Wafer pods locate on three pins by vee grooves in their underside. A machine built 50 times a year needs 150 such pins.

- Pod: 9 kg. The most loaded pin takes 0.4 of it, 35 N. The groove's flanks meet at 90°, with the apex 14.5 above the plate.
- SEMI E57 sets the head: 12 across, 13 high, with flanks of radius 15 that touch the groove at 45°, 4 from the axis.
- Plate: aluminium, black anodised, 6.35 thick. Each seat is 8 across and 4.6 deep from the top, with a 4.5 hole on through it, open from below. The plate rests on an aluminium hub, also black anodised, which stands on bare, earthed metal.
- The pin must stand square, come out for replacement, shed few particles and drain the pod's charge.
- Clean room, wiped with isopropanol.

Pods land on these pins all day, so the material must slide cleanly on the groove and still conduct a little. Static-dissipative PEEK does both. At this number the pins are turned from bar.

The head follows the standard. Its curved flank meets the groove at radius 4, height 10.5, away from any edge, and the corners are blended with radius 2. With 35 N on the pin, each groove flank presses with 35 / (2 x cos 45°) = 25 N.

Below the head, a 7.98 shank fits the 8 mm seat and sets the position. It is 4.4 long, 0.2 short of the seat's floor, so the head's shoulder rests on the plate and holds the pin square.

An M4 thread from below takes the screw, which leaves the top unbroken. The thread is 9.5 deep, and the drill's point still leaves almost 5 of solid material under the crown.

The pod's charge leaves the pin by the screw. The plate's anodised skin insulates, and with skin under both the pin's shoulder and the screw's head the charge would stop there. The plate's designer is therefore asked for a bare ring, 9 across, round each 4.5 hole on the underside, masked from the anodising. The screw's head, 7.6 across, then lies wholly on metal. Round a ring smaller than the head, the skin stands a few microns proud under the head's rim and could hold it off the metal. From there the charge must still pass the hub, which is 112 across. So the plate's underside is to be masked there too, 114 across, and the hub's designer is asked to mask both its end faces. Both drawings must call for this before the parts are made: as they stand, the pod's charge stops at the plate. The pin itself needs nothing more for this.

CAD program (FreeCAD, mm):

```python
"""Kinematic pin. SEMI E57. Origin: in the horizontal datum plane."""

from math import radians, sin, sqrt, tan

import FreeCAD as App
import Part
from FreeCAD import Vector

UP = Vector(0, 0, 1)
PITCH = {3: 0.5, 4: 0.7, 5: 0.8, 8: 1, 10: 1.5}  # M8 is fine
PIN_D, PIN_H, GROOVE_APEX = 12, 13, 14.5  # SEMI E57; the pod's grooves are 90 degree vees
PIN_FLANK_R, PIN_TOUCH, PIN_BLEND = 15, 4, 2  # the flank bears at 45 degrees, so far from the axis
PIN_SHANK, PIN_SEAT = 8, 4.6


def drilled(solid, d, depth, mouth, point=False):
    """A hole going up from mouth; point: it ends in the drill's cone."""
    solid = solid.cut(Part.makeCylinder(d / 2, depth, mouth, UP))
    if point:
        solid = solid.cut(Part.makeCone(d / 2, 0, d / 2 / tan(radians(59)), mouth + UP * depth, UP))
    return solid


def tapped(solid, m, depth, mouth):
    """A blind thread; the tap drill goes three pitches deeper."""
    solid = drilled(solid, m - PITCH[m], depth + 3 * PITCH[m], mouth, point=True)
    return drilled(solid, m, depth, mouth)


def arc(centre, radius, start, end):
    """The shorter arc about centre from start to end."""
    middle = centre + (start + end - centre * 2).normalize() * radius
    return Part.Arc(start, middle, end).toShape()


def turned(edges):
    """Revolves a closed profile in the XZ plane about z."""
    return Part.Face(Part.Wire(edges)).revolve(Vector(0, 0, 0), UP, 360)


shank, foot, slant = PIN_SHANK - 0.02, 0.2 - PIN_SEAT, PIN_FLANK_R * sin(radians(45))

# Centres of the flank and of the blends to the side and to the top
flank = Vector(PIN_TOUCH - slant, 0, GROOVE_APEX - PIN_TOUCH - slant)
reach = PIN_FLANK_R - PIN_BLEND
x, z = PIN_D / 2 - PIN_BLEND, PIN_H - PIN_BLEND
side = Vector(x, 0, flank.z + sqrt(reach**2 - (x - flank.x) ** 2))
top = Vector(flank.x + sqrt(reach**2 - (z - flank.z) ** 2), 0, z)

# Where the blends meet the side, the flank and the top
side_end = Vector(PIN_D / 2, 0, side.z)
flank_low = flank + (side - flank) * (PIN_FLANK_R / reach)
flank_high = flank + (top - flank) * (PIN_FLANK_R / reach)
top_end = Vector(top.x, 0, PIN_H)

section = [
    Part.makeLine(Vector(0, 0, 0), Vector(PIN_D / 2, 0, 0)),
    Part.makeLine(Vector(PIN_D / 2, 0, 0), side_end),
    arc(side, PIN_BLEND, side_end, flank_low),
    arc(flank, PIN_FLANK_R, flank_low, flank_high),
    arc(top, PIN_BLEND, flank_high, top_end),
    Part.makeLine(top_end, Vector(0, 0, PIN_H)),
    Part.makeLine(Vector(0, 0, PIN_H), Vector(0, 0, 0)),
]
pin = turned(section)

corners = [(0, foot), (shank - 0.6, foot), (shank, foot + 0.3), (shank, 0), (0, 0), (0, foot)]
pin = pin.fuse(turned(Part.makePolygon([Vector(d / 2, 0, z) for d, z in corners]).Edges))
pin = tapped(pin, 4, 9.5, Vector(0, 0, foot))  # it leaves the dome solid

result = pin
Part.show(result)
```
